A small motor drives a servo's gear train through this pinion, at up to 21,700 rpm and with 1 mN·m at stall, in grease. From the face of the motor's bush, the 0.8 mm shaft reaches 1.9 mm and is knurled to 0.88 mm between 0.3 and 1.7 mm; the mating wheel, with 53 teeth of module 0.18, a 25° pressure angle and a 9.82 mm tip diameter, lies between 0.5 and 1.3 mm on an axis 5.6 mm away and must turn 5.9 times slower. On that same axis a 9.4 mm gear turns from 3.1 mm upward, and 500,000 pinions are needed a year.

A step of 5.9:1 against 53 teeth means nine teeth. So few teeth would be thin at the root, so a profile shift of 0.4 modules thickens them, and the tip diameter becomes 2.09 mm.

The tooth load is small: 1 mN·m / 0.81 mm = 1.2 N. PA6 carries that, and moulding forms teeth and bore together.

The bore is 0.78 mm, 0.1 mm under the knurl's ridges, which bite in and carry the torque. Only 0.27 mm of material is left between bore and tooth root, but the steel shaft backs it. A 0.15 mm lead-in starts the press.

At 1.8 mm long, the pinion covers the wheel's 0.8 mm face with 0.4 mm to spare below and 0.6 mm above. It has no flange, so nothing of it lies under the wheel's teeth.

CAD program (CadQuery, mm):

```python
"""Pinion. Its lower end lies on z = 0, which is 0.1 mm above the face of the motor's bush."""

import math
import cadquery as cq

SMALL_LEAD_IN = 0.15
STAGES = [(9, 53, 0.18), (10, 50, 0.2), (10, 31, 0.3), (7, 20, 0.45)]
TIPS = [(2.09, 9.82), (2.52, 10.26), (3.68, 9.44), (4.2, 9.45)]  # outside diameters of pinion and wheel
SHIFTS = [0.4, 0.4, 0.2, 0.28]  # modules; they thicken the pinion's teeth and thin the wheel's
CENTRES = [5.6, 6.0, 6.0, 6.0]
PRESSURE_ANGLE = 25
TIP_CLEARANCE, BACKLASH = 0.15, 0.05  # modules
PRESS = 0.02
PINION_L = 1.8
MOTOR_SHAFT_D = 0.8


def polar(radius, degrees):
    return radius * math.cos(math.radians(degrees)), radius * math.sin(math.radians(degrees))


def gear_outline(stage, pinion, facing):
    """Involute teeth of a stage's pinion or wheel, with fully rounded roots. Toward its mate, at the angle facing, a wheel has a tooth and a pinion a gap."""
    own, mate = (0, 1) if pinion else (1, 0)
    teeth, mate_teeth, module = STAGES[stage][own], STAGES[stage][mate], STAGES[stage][2]
    tip, mate_tip, shift = TIPS[stage][own] / 2, TIPS[stage][mate] / 2, SHIFTS[stage] * (1 if pinion else -1)
    alpha, centres, pitch = math.radians(PRESSURE_ANGLE), CENTRES[stage], 360 / teeth
    base, mate_base = (module * count / 2 * math.cos(alpha) for count in (teeth, mate_teeth))
    rolling_r, working = centres * teeth / (teeth + mate_teeth), math.acos((base + mate_base) / centres)
    thickness = math.pi * rolling_r / teeth + module * (2 * shift * math.tan(alpha) - BACKLASH / 2)
    foot = math.hypot(base, centres * math.sin(working) - math.sqrt(mate_tip ** 2 - mate_base ** 2))  # where the mate's tip first touches
    root = centres - mate_tip - module * TIP_CLEARANCE

    def half_angle(radius):
        roll = math.acos(base / radius)
        return math.degrees(thickness / (2 * rolling_r) + math.tan(working) - working - math.tan(roll) + roll)

    # the flank's tangent at the foot meets the root's tangent this far from the middle of the gap
    down, across = polar(foot, pitch / 2 - half_angle(foot))
    corner = across - (down - root) * math.tan(math.radians(pitch / 2 - half_angle(foot)) + math.acos(base / foot))
    corner_r, corner_angle = math.hypot(root, corner), math.degrees(math.atan2(corner, root))
    radii = [foot + (tip - foot) * (k / 5) ** 1.5 for k in range(6)]
    outline = cq.Workplane("XY")
    for k in range(teeth):
        at = facing + pitch * (k + pinion / 2)
        gap = at + pitch / 2
        rising = [polar(r, at - half_angle(r)) for r in radii]
        falling = [polar(r, at + half_angle(r)) for r in reversed(radii)]
        outline = (
            outline.spline(rising)
            .threePointArc(polar(tip, at), falling[0])
            .spline(falling)
            .bezier([falling[-1], polar(corner_r, gap - corner_angle), polar(root, gap)])
            .bezier([polar(root, gap), polar(corner_r, gap + corner_angle), polar(foot, at + pitch - half_angle(foot))])
        )
    return outline.wire()


pinion = (
    gear_outline(0, True, 180)
    .extrude(PINION_L)
    .faces(">Z")
    .workplane()
    .hole(MOTOR_SHAFT_D - PRESS)
)

# lead-in at the lower mouth of the bore
result = (
    pinion.faces("<Z")
    .edges(cq.selectors.NearestToPointSelector((0, 0, 0)))
    .chamfer(SMALL_LEAD_IN)
)
```
